Insulate the two poles of a small 230 V stator, using one design of piece at both ends of the stack: 200,000 a year. Datum is the stack face that the piece lies on; the stack is 12 mm thick.

The winding windows are bounded by a yoke of 23.5 mm radius, a pole 13 mm wide, pole shoes whose backs have a 15.5 mm radius centred 1.5 mm off the axis, and bulges of 5.5 mm radius at 24.5 mm, midway between the poles. The windows' punched corners are rounded 0.3 mm. Each pole gets 2,500 turns of 0.125 mm wire, wound in place, standing 10 mm high at the ends. Film strips, 0.5 x 5.2 mm, will shut the slot mouths. Four 1 mm square pins go in at 26 mm radius, at -137, -160, 160 and -20 degrees from the line midway between the poles, looking at the stack face. The housing roof is 14 mm above the datum. Wire to iron must be at least 1.5 mm through air and over surfaces. The winding may reach 130 C.

PBT-GF30 V0 suits the heat, mains voltage and thin walls, and is injection moulded.

A joint in mid-stack would be the weak place, so the liner of one pole runs unbroken through the stack and 1.8 mm out at the far side. There it ends inside the cap that the opposite piece has on that pole, with a 0.2 mm gap. A leak must climb that 1.8 mm before it reaches iron. With both features on one piece, one mould serves both ends.

The liner is 1.1 mm thick at the face and, with 0.6 degree draft, still 0.8 mm at its tip. Flats take off its outer corners at the yoke, over its whole length, and clear the windows' rounded ones by 0.04 mm: sharp corners would run 0.1 mm into the iron near the face, where pole and yoke meet. The blunter corners at the shoes stay sharp, and only just clear. Lips at the slot mouth hold the film strips and leave 3.2 mm for the winding needle.

Guards 13.2 mm high hold the end turns and clear the roof by 0.8 mm. The pin posts have round 1.3 mm holes, so only the pins' corners bite.

CAD program (FreeCAD, mm):

```python
"""Jacket. Guards the end turns and carries the pins; it lies on the stack's face at z = 0. Round one pole its liner runs unbroken through
the stack and out at the far side. On the other pole it has a cap, whose skirt laps the liner of the second jacket."""

import FreeCAD as App
import Part
from FreeCAD import Vector
from math import radians, tan

DRAFT = 1
SCREW_R = 24.5
SHEET_T, SHEETS = 0.5, 24
STACK = SHEETS * SHEET_T
STATOR_D, YOKE_R, BULGE_R = 58, 23.5, 5.5
POLE_W = 13
SHOE_R = 15.5
SHOE_Y = 1.5
LINER_X, LINER_Y = 22.7, 22.2  # flats that keep the liner's corners out of the windows' punched ones, which are rounded 0.3
LINER_PLAY, LINER, LINER_DRAFT, GUARD_T, GUARD_H = 0.05, 1.15, 0.6, 1.3, 13.2
LAP, LAP_GAP, SKIRT = 1.8, 0.2, 0.9  # the liner's end stands in a skirt: over 2 mm from wire to iron, where IEC 60335-1 asks 1.5
CAP_H = LAP + LAP_GAP + SKIRT
COIL_Y = 7
TURNS_IN = 13.8
TURNS_OUT = 21.2
WEDGE_T = 0.5
WEDGE_X = 18.55
MOUTH_W, MOUTH_LIP = 3.2, 1.2  # the wire's way into a slot, between the lips that carry the wedge
LINER_END = COIL_Y - WEDGE_T - MOUTH_LIP
PIN_HOLE = 1.3
PIN_DEPTH = 4
PIN_R = 26
PIN_ANGLES = -137, -160, 160, -20  # on the jacket: live, fuse to first coil, link of the coils, neutral
POST_W, POST_H, WIRE_GAP = 3.6, 5.5, 1.2


def lean(height, angle=DRAFT):
    return height * tan(radians(angle))


def turned(body, angle):
    return body.rotated(Vector(0, 0, 0), Vector(0, 0, 1), angle)


def disc(radius, height, draft, x=0, y=0):
    """A round that stands on z = 0 and thins toward its end; with a negative draft it widens."""
    if draft == 0:
        return Part.makeCylinder(radius, height, Vector(x, y, 0))
    end = radius - lean(height, draft)
    return Part.makeCone(radius, end, height, Vector(x, y, 0))


def bar(plane, width, height, draft, middle=0, length=STATOR_D):
    """A straight bar that stands on z = 0, its drafted section drawn on the plane."""
    foot = width / 2
    end = foot - lean(height, draft)
    section = [(middle - foot, 0), (middle + foot, 0), (middle + end, height), (middle - end, height)]
    if plane == "XZ":
        points = [Vector(x, -length / 2, z) for x, z in section]
        run = Vector(0, length, 0)
    else:
        points = [Vector(-length / 2, y, z) for y, z in section]
        run = Vector(length, 0, 0)
    return Part.Face(Part.makePolygon(points + points[:1])).extrude(run)


def bulges(radius, height, draft):
    """The yoke's bulges round both screws."""
    bulge = disc(radius, height, draft, x=SCREW_R)
    return bulge.fuse(turned(bulge, 180))


def shoes(grow, height, draft):
    """The backs of both pole shoes."""
    back = disc(SHOE_R + grow, height, draft, y=SHOE_Y)
    return back.fuse(turned(back, 180))


def windows(inset, height, draft=0):
    """The two winding windows between yoke and poles."""
    return (
        disc(YOKE_R - inset, height, draft)
        .cut(bulges(BULGE_R + inset, height, -draft))
        .cut(bar("XZ", POLE_W + 2 * inset, height, -draft))
        .cut(shoes(inset, height, -draft))
    )


def outer_turns(grow, height, draft):
    """What the end turns may fill outward: they follow the yoke, and cross the poles straight."""
    return (
        disc(YOKE_R - LINER + grow, height, draft)
        .common(bar("YZ", 2 * (TURNS_OUT + grow), height, draft))
        .cut(bulges(BULGE_R + LINER - grow, height, -draft))
    )


def inner_turns(grow, height, draft):
    """What they leave free round the rotor."""
    return shoes(LINER - grow, height, draft).common(bar("YZ", 2 * (TURNS_IN - grow), height, draft))


def tips(half_width, height, draft=0):
    """The part of the pole shoes that stays bare."""
    return bar("YZ", 2 * half_width, height, draft, length=2 * (SHOE_R + LINER + 0.5))


def half(side, height, draft=0):
    """One pole's share of the stator."""
    return bar("YZ", STATOR_D, height, draft, middle=side * (STATOR_D + LAP_GAP) / 2)


def rebate():
    """The room in a jacket's cap for the end of the other's liner."""
    height = LAP + LAP_GAP
    return windows(0, height).fuse(tips(COIL_Y - 1, height)).common(half(1, height))


def lips(height, draft):
    return (
        bar("YZ", MOUTH_LIP, height, draft, middle=-LINER_END - MOUTH_LIP / 2)
        .cut(bar("XZ", MOUTH_W, height, -draft, middle=WEDGE_X))
        .cut(bar("XZ", MOUTH_W, height, -draft, middle=-WEDGE_X))
    )


def liner(height, draft):
    return (
        windows(LINER_PLAY, height, draft)
        .common(bar("XZ", 2 * LINER_X, height, draft))
        .common(bar("YZ", 2 * LINER_Y, height, draft))
        .cut(windows(LINER, height, -draft).cut(lips(height, draft)))
        .cut(tips(LINER_END, height, -draft))
        .common(half(-1, height, draft))
    )


def ring(height):
    """The plate before the windows and the shoes' tips are cut out."""
    return outer_turns(GUARD_T / 2, height, DRAFT).cut(inner_turns(GUARD_T / 2, height, -DRAFT))


def post_outline(radius, z):
    """A post's section: round about the pin, straight back into the guard."""
    back = PIN_R - 2 * POST_W
    a, b = Vector(back, -radius, z), Vector(PIN_R, -radius, z)
    c, d = Vector(PIN_R, radius, z), Vector(back, radius, z)
    nose = Part.Arc(b, Vector(PIN_R + radius, 0, z), c).toShape()
    return Part.Wire([Part.makeLine(a, b), nose, Part.makeLine(c, d), Part.makeLine(d, a)])


plate = ring(LINER).cut(windows(LINER, LINER, -DRAFT)).cut(tips(LINER_END, LINER, -DRAFT))
cap = (
    windows(-SKIRT, CAP_H, DRAFT)
    .fuse(ring(CAP_H))
    .cut(windows(LINER, CAP_H, -DRAFT))
    .cut(tips(COIL_Y - 1, CAP_H, -DRAFT))
    .common(half(1, CAP_H, DRAFT))
)
inner_guards = (
    inner_turns(0, GUARD_H, DRAFT)
    .cut(inner_turns(GUARD_T, GUARD_H, -DRAFT))
    .cut(tips(LINER_END, GUARD_H, -DRAFT))
)
outer_guard = outer_turns(GUARD_T, GUARD_H, DRAFT).cut(outer_turns(0, GUARD_H, -DRAFT))
post = Part.makeLoft(
    [post_outline(POST_W / 2, 0), post_outline(POST_W / 2 - lean(POST_H), POST_H)], True, True
).cut(disc(YOKE_R - LINER + GUARD_T / 2, POST_H, -DRAFT))
wire_gap = bar("YZ", WIRE_GAP, GUARD_H - POST_H, -DRAFT, length=2 * (PIN_R - TURNS_OUT)).translated(Vector(PIN_R, 0, POST_H))
pin_hole = Part.makeCylinder(PIN_HOLE / 2, PIN_DEPTH, Vector(PIN_R, 0, POST_H - PIN_DEPTH))

jacket = plate.fuse(liner(LINER, DRAFT)).fuse(cap).fuse(inner_guards).fuse(outer_guard)
for angle in PIN_ANGLES:
    jacket = jacket.fuse(turned(post, angle))
jacket = jacket.fuse(liner(STACK + LAP, LINER_DRAFT).mirror(Vector(0, 0, 0), Vector(0, 0, 1)))
jacket = jacket.cut(rebate())
for angle in PIN_ANGLES:
    jacket = jacket.cut(turned(wire_gap, angle)).cut(turned(pin_hole, angle))

result = jacket.removeSplitter()
Part.show(result)
```
